The operator of a benchtop spin coater watches the wafer through a hinged window over the bowl. We need that window. Datum: its centre, top face.

- It lies flush in a deck recess 218 mm across. The bowl's rim lies 8.9 mm below the deck's top and carries a soft foam ring, 208 to 216 mm across and 4 mm thick when free, which is open over 60° at the hinge.
- Hinge: axis 103 mm behind the centre. A 42 mm wide clamp holds the window from 88 to 101 mm behind, with two M4 screws at x ±13, 94.5 behind, in sleeves 6 mm across.
- Handle, 20 g: two M3 screws at x ±12, 98.5 in front, in 3.6 mm sleeves.
- The hinge's 1.5 N m friction must hold it at any angle.
- Someone may push with 50 N, 121.5 mm in front, against the open stop.
- Splashes of photoresist, PGMEA, acetone and isopropanol.
- 300 a year.

Acetone rules out acrylic and polycarbonate, so the window is soda-lime glass, cut from float sheet, drilled and edge-ground.

At 215 mm across it has 1.5 mm of play all round in the recess and covers the foam ring over 3.5 mm of its width. At 6 mm thick it leaves the foam 8.9 − 6 = 2.9 mm, a squeeze of 1.1 mm.

It weighs about 0.54 kg, which pulls 0.54 × 9.81 × 0.103 = 0.55 N m round the hinge. The 1.5 N m of friction holds that with the handle added.

The push against the stop sets the strength. Counting only the clamped width less its two holes, 29 mm, the glass sees about 50 × 216 / (29 × 6² / 6) = 62 MPa. That is too much for plain float glass with drilled holes, so it is chemically toughened, after drilling because toughened glass can't be drilled.

The holes are 6.5 and 4 mm, which leaves the sleeves loose. The handle's holes stay 6.3 mm from the edge.

CAD program (build123d, mm):

```python
"""Lid. The origin is the centre of its underside, 6 mm below the datum on its top face; the hinge lies toward +y."""

from build123d import *

LID_D = 215
LID_T = 6
LID_HOLE = 4
HINGE_HOLE = 6.5
HINGE_Y = 103
LEAF_L = 15
HINGE_PAD_L = 13
HINGE_PAD_Y = HINGE_Y - LEAF_L + HINGE_PAD_L / 2
HINGE_SHOE_SCREWS, HINGE_LID_SCREWS = ([(i * 13, y) for i in (-1, 1)] for y in (113.5, HINGE_PAD_Y))
HANDLE_SCREWS = [(i * 12, -98.5) for i in (-1, 1)]

with BuildPart() as lid:
    with BuildSketch():
        Circle(LID_D / 2)
        with Locations(*HINGE_LID_SCREWS):
            Circle(HINGE_HOLE / 2, mode=Mode.SUBTRACT)
        with Locations(*HANDLE_SCREWS):
            Circle(LID_HOLE / 2, mode=Mode.SUBTRACT)
    extrude(amount=LID_T)

result = lid.part
```
